In a pair of hand shears the blade swings 56.5 degrees at every cut under the head of a pivot bolt that stands still. This part lies between them and takes the rubbing.

- Bolt: shank 7.95 mm; head 12.5 mm across, cut to two flats 10 mm apart.
- The shank is 4.3 mm long under the head. After passing this part it must still carry at least 3 mm of the 4 mm blade.
- The blade's face is hardened, ground, and flat for at least 9 mm round the axis. Its bore is 8 mm.
- Thrust: allow 500 N when the jaws are forced apart.
- The joint is oiled but not sealed against sap and grit.
- 100,000 cuts; 30,000 pieces a year.

Two hard steel faces would scuff each other when the oil runs dry, so the piece between them is brass C260, which wears in their place and does not rust.

It is punched from 1 mm strip, and the shank then still carries 3.3 mm of the blade. The 8.2 mm bore drops freely over the shank. The outside is 13.5 mm, so the corners of the bolt head's flats never reach the blade.

Under the flatted head about 57 mm2 is in contact, so 500 N presses with roughly 9 MPa. The rim is 2.65 mm wide, well over the thickness, and punches cleanly.

The part in FreeCAD (millimetres):

```python
"""Washer."""

import FreeCAD as App
import Part
from FreeCAD import Vector

WASHER_D, WASHER_BORE, WASHER_T = 13.5, 8.2, 1

disc = Part.makeCylinder(WASHER_D / 2, WASHER_T)
bore = Part.makeCylinder(WASHER_BORE / 2, WASHER_T + 2, Vector(0, 0, -1))

result = disc.cut(bore)
Part.show(result)
```
